Under a lifter's beam, a pair of folding parking legs turns on a common shaft, and this part houses the shaft's bearings. Taking its middle as zero, plastic bushes press in from both ends, with flanges seating at ±175 mm and bodies 37.6 mm across and 25 mm long. Flanges are 40 mm. An 8 mm locking pin, 50 mm long, drops in vertically at 130 mm. On top it is welded to a 90 mm square sleeve that is 38 mm long. Parked, each leg carries 250 N at ±238 mm; one leg may land alone with 1.5 kN. We need ten a year.

A length of welded pipe, 42.4 x 3.2 mm in S235, does this with the least work. It is sawn to 350 mm and welds straight to the sleeve.

The worst case is one leg landing. It loads the near bush with 1,500 x 413 / 350 = 1.77 kN, 138 mm from where the weld to the sleeve begins. Over 3,594 mm³ that is 68 MPa.

Pipe bore is too rough for a press fit: it varies, and it has a seam. So both ends are bored to 37.5 mm, 26 mm deep, 1 mm more than the bush needs. That leaves 2.45 mm of wall and 0.1 mm of interference on the plastic.

The pin's hole is 8.3 mm, drilled right through both walls, so the 50 mm pin is held above and below the shaft. It lies well inboard of the bush.

The part in OpenSCAD (millimetres):

```openscad
// Pivot tube.

$fn = 96;

PIPE = 42.4;
PIVOT_L = 350;
PIN_Y = -130;
PIN_HOLE = 8.3;
PIPE_WALL = 3.2;
PIPE_SEAT = 37.5;  // bored for the bushes; it cleans up the widest bore of EN 10219 pipe, and its seam
PIVOT_BUSH_L = 25;
PIVOT_EDGE = 1;
SIDES = [-1, 1];
eps = 0.01;

module ring(outside, inside) {
    difference() {
        circle(d = outside);
        circle(d = inside);
    }
}

module tube() {
    seat = PIVOT_BUSH_L + PIVOT_EDGE;

    difference() {
        rotate([90, 0, 0])
            linear_extrude(height = PIVOT_L, center = true)
                ring(PIPE, PIPE - 2 * PIPE_WALL);

        for (side = SIDES)  // bored seats of the bushes
            rotate([-90 * side, 0, 0])
                translate([0, 0, PIVOT_L / 2 - seat])
                    cylinder(d = PIPE_SEAT, h = seat + eps);

        translate([0, PIN_Y, 0])
            cylinder(d = PIN_HOLE, h = 2 * PIPE, center = true);
    }
}

tube();
```
